The edge gap of a bolt cutter is set by one screw that holds a link away from the handle's head. We need 10,000 a year.

- The screw runs in the link's back, threaded M10 × 1.5 for 11 mm. The back's outer face is 33.5 mm from the seat on the handle's head.
- The seat is a flat spot-face 12 mm across, sunk 1.5 mm into the handle's head, in steel of 30 HRC.
- From new to fully worn edges the screw must advance 3.1 mm, and the link tilts by 4° as it does.
- The cut presses the screw against its seat with up to 35 kN.
- Users turn it with an ordinary spanner, outdoors, perhaps years after it was last moved.

The screw is a strut: while the link stands square, 35 kN on the M10 thread's 58 mm² is 600 MPa. That rules out ordinary grades, so I cold head 23MnB4, roll the thread and harden it to class 10.9, with a yield of about 940 MPa. It is blackened, which alone won't keep the thread free through years outdoors, so the thread is coated with waterproof grease when the screw is fitted. The grease is one without molybdenum disulphide, since the tip counts on friction, as shown below.

The length under the head is 42 mm. With the tip on its seat, 8.5 mm stands between the head and the link. The 3.1 mm of adjustment leaves 5.4 mm, so the head never reaches the link.

Since the link tilts by 4°, a flat tip would end up bearing on its rim. A slight crown isn't enough either. At 0.2 mm its radius would be 42 mm, so at 4° the contact would lie 42 × sin 4° = 2.9 mm off the screw's axis. On the thread's section modulus of 62 mm³, 35 kN there would add 1,640 MPa of bending to the 600 MPa, far over the yield. The tip also slides 1.4 mm along the seat, where the spot-face leaves it 1 mm, so the chamfer round so flat a crown would catch the wall.

So the tip is crowned by 1.5 mm, a radius of 6.4 mm, with a chamfer round it. The contact then stays within 0.44 mm of the axis, the stress comes to about 850 MPa, and the tip clears the wall. That stress counts on friction to hold the tip still, since the tilted screw meets the seat's push at 4°. It takes a coefficient of tan 4° = 0.07, and even greased steel has about 0.1. If the tip slid freely, the push would bend the screw where it enters the link, 25.6 mm from the seat, and the stress there would be about 1,360 MPa. In the first hard cuts it will bed about 0.3 mm into the softer seat, and the edge gap must then be set again. The head is a 13 mm hexagon, 5.3 mm high.

CAD program (CadQuery, mm):

```python
"""Push screw."""

from math import cos, radians, sqrt, tan
import cadquery as cq

PITCH = {10: 1.5, 16: 2}  # ISO 261 coarse
POINT = {d: 0.6 * pitch for d, pitch in PITCH.items()}  # tips are chamfered to the thread's core, ISO 4753
PUSH_HEX = (13, 5.3)
ADJUST_THREAD = 10  # greased when the screw is fitted
PUSH_L = 42
PUSH_CROWN = 1.5  # of the push screw's oval point; keeps the push near the axis as the link tilts


def turned(profile):
    """A solid of revolution about Z through (r, z)."""
    return cq.Workplane("XZ").polyline(profile).close().revolve(360, (0, 0), (0, 1))


def chamfered(flats, height):
    """Profile round a hexagon whose corners are chamfered at 30 degrees on top."""
    r, corner = flats / 2 - 0.2, flats / 2 / cos(radians(30)) + 0.2
    drop = (corner - r) * tan(radians(30))
    return [(0, 0), (corner, 0), (corner, height - drop), (r, height), (0, height)]


def hexagon(flats, height):
    head = cq.Workplane("XY").polygon(6, flats / cos(radians(30))).extrude(height)
    return head.intersect(turned(chamfered(flats, height)))


r, point = ADJUST_THREAD / 2, POINT[ADJUST_THREAD]
tip = r - point
crown_r = (tip**2 + PUSH_CROWN**2) / (2 * PUSH_CROWN)
crown_mid = (tip / 2, crown_r - sqrt(crown_r**2 - (tip / 2) ** 2) - PUSH_L)

shank = (
    cq.Workplane("XZ")
    .moveTo(0, -PUSH_L)
    .threePointArc(crown_mid, (tip, PUSH_CROWN - PUSH_L))
    .lineTo(r, point + PUSH_CROWN - PUSH_L)
    .lineTo(r, 0)
    .lineTo(0, 0)
    .close()
    .revolve(360, (0, 0), (0, 1))
)

result = hexagon(*PUSH_HEX).union(shank)
```
